- Job: the one-hand carrying handle at the rear of a 15.5 kg robotic mower, which then hangs nose down from it. Design load 300 N, pulling straight away from the wall.
- Datum: the tub's rear wall, the centreline and the ground.
- The wall has four blind bosses for 4.8 mm thread-forming screws, 14 mm long and 9.6 thick at the tip, 67 mm either side of centre, at heights 100 and 122.
- Between them the wall is recessed for the fingers, 114 mm wide. Keep this open.
- Body skirts leave 159 mm of width.
- Two M3 rain-sensing studs must stand on top, in the open, 12 mm apart. Their leads enter the tub 71 mm left of centre at height 140, and mustn't be seen or pulled.
- A separate cover, screwed on, closes the finger side 27 mm behind the wall.
- Outdoors all season; 8,000 a year.

Hanging load and hidden leads both suggest a hollow bar, so I make a channel on two legs, open toward the wall, with a 3 mm back and lower side and a 4 mm upper side for the studs. It comes straight off its core, with a slide only for the stud holes on top, and the cover closes it over the stud nuts and leads. The leads run on into the left leg through a 4 mm hole in its inner side. A moulded slot would have to run on to the wall to come off the core, and about 21 mm of it, over 5 mm high, would lie open to the finger gap, where the leads can be seen and hooked. So the hole is drilled after moulding, at 45 degrees from the finger side, and lies wholly behind the cover, 2 mm clear of its seam. The two leads, each 1.4 mm thick, are threaded through it before their plug goes on.

The bar is 20 mm deep and 48 high. Across 134 mm between leg centres, 300 N gives 300 × 134 / 4 = 10 N m and about 15 MPa in the channel alone. Glass-filled nylon carries that easily, and stays stiff enough not to feel loose.

The legs slip over the tub's bosses, and the screws go in from behind through 3.5 mm webs. The bar pulls at height 155, above the screws, so each leg levers about its foot at 90. The upper screws then take about 280 N each, which 12 mm of thread in the bosses should hold. The back's upper edge, where the palm lies, is rounded to 5 mm.

CAD program (CadQuery, mm):

```python
"""Handle. A channel on two legs. The cover closes the channel, and the rain studs' leads run through it and the left leg."""

import math
import cadquery as cq

SIDES = (1, -1)
WALL = 3
CORNER_R, ROOT_R = 1.5, 0.75  # inside corners between walls, and at the roots of ribs and bosses
SHUT_OFF = 3.5  # the lean of edges along which a mould's halves shut on each other
RECESS_Y = 57
PILOT = {4.8: 4.2, 4.2: 3.35, 2.9: 2.3, 2.2: 1.75}  # holes for thread-forming screws
BOSS_D = {4.8: 9.6, 4.2: 8.4, 2.9: 6.4, 2.2: 4.6}
REAR_GROMMET = (71, 140)
HANDLE_Y, HANDLE_X, HANDLE_Z, HANDLE_R, LEG_Y, LEG_Z = 77, (-47, -27), (131, 179), 5, RECESS_Y, (90, 152)
HANDLE_SCREWS, HANDLE_BOSS_L, HANDLE_WEB = [(67 * s, z) for s in SIDES for z in (100, 122)], 14, 3.5  # driven from behind, into bosses of the tub
COVER_SCREWS = [(42 * s, sum(HANDLE_Z) / 2) for s in SIDES]
STUD_X = -34
STUD_Y = 6
STUD_D = 3


def tan(degrees):
    return math.tan(math.radians(degrees))


def both(half):
    return [*half, *((-y, z, r) for y, z, r in reversed(half))]


def box_plan(y0, y1, z0, z1, r=0):
    return [(y0, z0, r), (y1, z0, r), (y1, z1, r), (y0, z1, r)]


def outline(plan, x=0, inset=0):
    """The closed wire of an end view of (y, z, corner radius), at x, moved inward by inset."""
    if sum(a[0] * b[1] - a[1] * b[0] for a, b in zip(plan, plan[1:] + plan[:1])) < 0:
        plan = plan[::-1]
    spots, corners = [cq.Vector(y, z, 0) for y, z, _ in plan], []
    for k, spot in enumerate(spots):
        come, go = (spot - spots[k - 1]).normalized(), (spots[(k + 1) % len(spots)] - spot).normalized()
        turn = math.atan2(come.cross(go).z, come.dot(go))
        inward = cq.Vector(0, 0, 1).cross(come + go).normalized()
        spot = spot + inward * (inset / math.cos(turn / 2))
        r = max(plan[k][2] - math.copysign(1, turn) * inset, 0.6) if plan[k][2] else 0
        reach = r * math.tan(abs(turn) / 2)
        middle = spot + inward * math.copysign(r / math.cos(turn / 2) - r, turn)
        corners.append((spot - come * reach, middle, spot + go * reach, r))
    path = cq.Workplane("YZ", origin=(x, 0, 0)).moveTo(corners[0][0].x, corners[0][0].y)
    for k, (start, middle, end, r) in enumerate(corners):
        if k:
            path = path.lineTo(start.x, start.y)
        if r:
            path = path.threePointArc((middle.x, middle.y), (end.x, end.y))
    return path.close().val()


def prism(plan, x0, x1, draft, inset=0):
    """An end view at x0 carried to x1; a positive draft narrows it on the way."""
    ends = [outline(plan, x0, inset), outline(plan, x1, inset + abs(x1 - x0) * tan(draft))]
    return cq.Workplane(obj=cq.Solid.makeLoft(ends, True))


def spur(y, z, x0, x1, d, draft):
    """A round of diameter d at x0 carried to x1; a positive draft narrows it on the way."""
    length = abs(x1 - x0)
    return cq.Workplane(obj=cq.Solid.makeCone(
        d / 2, d / 2 - length * tan(draft), length, cq.Vector(x0, y, z), cq.Vector(x1 - x0, 0, 0)
    ))


def eased(shape, r, hollows):
    """A pocket with its edges rounded, but for those at its mouth and its inside edges, whose middles are near hollows."""
    return (
        shape.edges("not >X")
        .filter(lambda edge: all((edge.Center() - cq.Vector(*spot)).Length > 2 for spot in hollows))
        .fillet(r)
    )


def leg_recess(s):
    """The hollow in the back of a leg, in which its screws' heads lie."""
    plan = box_plan((LEG_Y + WALL + 0.3) * s, (HANDLE_Y - WALL - 0.3) * s, LEG_Z[0] - 10, HANDLE_Z[0] - WALL, 2)
    return prism(plan, -HANDLE_BOSS_L - HANDLE_WEB, -60, -0.6).edges(">X").fillet(CORNER_R)


def leg_pocket(s):
    """The hollow in the front of a leg, which takes the tub's bosses and runs on over the recess."""
    inset, top = WALL + 0.3, HANDLE_Z[0] - WALL + HANDLE_WEB
    web = prism(box_plan(-90, 90, LEG_Z[0] - 10, top), -HANDLE_BOSS_L, -60, -0.6)
    pocket = prism(box_plan(LEG_Y * s, HANDLE_Y * s, *LEG_Z), 0, HANDLE_X[0] + inset, 1, inset).cut(web)
    return eased(pocket, CORNER_R, [(-HANDLE_BOSS_L, (LEG_Y + HANDLE_Y) / 2 * s, top)])


def finger_room():
    """Ahead of the channel, between the legs and over them."""
    sections = []
    for x in (HANDLE_X[1], 1):
        lean, leg = (x - HANDLE_X[1]) * tan(SHUT_OFF), LEG_Y + 0.6 + (x - HANDLE_X[1]) * tan(0.6)
        half = [(leg, HANDLE_Z[0] - 6 - lean, 0), (leg, LEG_Z[1] - lean, 0), (90 + lean, LEG_Z[1] - lean, 0), (90 + lean, 190 + lean, 0)]
        sections.append(outline(both(half), x))
    return cq.Workplane(obj=cq.Solid.makeLoft(sections, True))


# the bar and legs, drafted from the tub's wall rearward
view = both([(LEG_Y, HANDLE_Z[0], 5), (LEG_Y, LEG_Z[0], 4), (HANDLE_Y, LEG_Z[0], 4), (HANDLE_Y, HANDLE_Z[1], 8)])
slant = cq.Workplane("XZ").polyline([(-60, 60), (4, 60), (-56, 140), (-60, 140)]).close().extrude(90, both=True)
handle = prism(view, 0, HANDLE_X[0], 1).cut(slant)
handle = handle.faces("<X").edges().filter(lambda edge: edge.Center().z > HANDLE_Z[0] + 10).fillet(HANDLE_R)
handle = handle.cut(finger_room())

# the channel
bar = both([(LEG_Y + WALL, HANDLE_Z[0], 0), (LEG_Y + WALL, LEG_Z[1] - WALL, 0), (HANDLE_Y - 1, LEG_Z[1] - WALL, 0), (HANDLE_Y - 1, HANDLE_Z[1] - 1, 0)])
channel = prism(bar, 0, HANDLE_X[0] + WALL, 1, WALL)
handle = handle.cut(eased(channel, HANDLE_R - WALL, [((HANDLE_X[0] + WALL) / 2, LEG_Y * s, LEG_Z[1]) for s in SIDES]))

for s in SIDES:
    handle = handle.cut(leg_pocket(s)).cut(leg_recess(s))
for y, z in HANDLE_SCREWS:
    handle = handle.cut(spur(y, z, -HANDLE_BOSS_L + 1, -HANDLE_BOSS_L - 5, 5.4, 0.6))

# the cover's screw bosses
for y, z in COVER_SCREWS:
    boss = spur(y, z, HANDLE_X[1], HANDLE_X[0] + 2, BOSS_D[2.9], -0.6)
    pilot = spur(y, z, HANDLE_X[1], HANDLE_X[1] - 13, PILOT[2.9], 0.55)
    handle = handle.union(boss.cut(pilot))
floor = HANDLE_X[0] + WALL
handle = handle.edges(cq.selectors.BoxSelector((floor - 0.1, -50, 150), (floor + 0.1, 50, 160))).fillet(ROOT_R)

# for the leads; drilled from the finger side, behind the cover's seam
lead_plane = cq.Plane(origin=(STUD_X, LEG_Y + WALL / 2, REAR_GROMMET[1]), xDir=(0, 0, 1), normal=(-1, 1, 0))
handle = handle.cut(cq.Workplane(lead_plane).circle(2).extrude(7, both=True))
handle = handle.cut(
    cq.Workplane("XY", origin=(0, 0, HANDLE_Z[1] - 8))
    .pushPoints([(STUD_X, STUD_Y * s) for s in SIDES])
    .circle((STUD_D + 0.4) / 2)
    .extrude(9)
)

result = handle
```
